Each crankshaft in a robot reducer runs in two tapered bearings. Their outer rings (cups) are set endwise by a loose ring behind each one: at one end it places the shaft, at the other it sets the preload.

- Cup: 40 mm across, its back face starting at 31.3 mm diameter. It sits in a 39.98 mm bore.
- Behind the ring is either a shoulder with a 34 mm opening, whose corner may not be sharp, or a circlip.
- The cone turning inside is 24 mm across at that end. Its cage, 29.2 mm across there, ends 1.45 mm short of the cup's back face.
- Gaps run from 0.7 to 1.4 mm and are gauged on each unit; match them to 0.01 mm.
- Thrust about 6 kN in an emergency stop. No movement, greased.
- 30,000 a year, for both ends alike.

Thickness is the only size that matters closely here, so the part is a plain ring that grinding can bring to any grade. It is blanked from C45 strip in a compound die, tumbled, and ground on both faces in steps of 0.01 mm from 0.7 to 1.4. The nominal is 1.2 mm.

The rim is 39 mm, about 0.5 mm a side inside the bore, so a centred ring clears the corner and lies flat on the shoulder. Left loose, it can slide to the wall and ride up on the corner, so the tool that presses the cup in needs a pilot through the cup, which centres the ring by its bore until the cup holds it. The 28 mm bore covers the whole back face of the cup and stays 2 mm clear of the turning cone. The cage is wider than this bore, but turns 1.45 mm away from the ring's face.

On the shoulder, between 34 and 39 mm, the ring bears on 287 mm². At 6 kN that is 21 MPa, and nothing slides, so it is left unhardened.

The part in FreeCAD (millimetres):

```python
"""Shim."""

import FreeCAD as App
import Part
from FreeCAD import Vector

EDGE = 0.5
TAPER_D = 40
SHIM_D, SHIM_BORE = TAPER_D - 2 * EDGE, 28  # when centred, its rim clears the corner of the seat
SHIM_T = 1.2  # grades of 0.7 to 1.4 in steps of 0.01: the front one centres the crank on the discs, the rear one gives 0.02 of preload
bore = SHIM_BORE
d = SHIM_D
t = SHIM_T

disc = Part.makeCylinder(d / 2, t)
hole = Part.makeCylinder(bore / 2, t + 2, Vector(0, 0, -1))

result = disc.cut(hole)
Part.show(result)
```
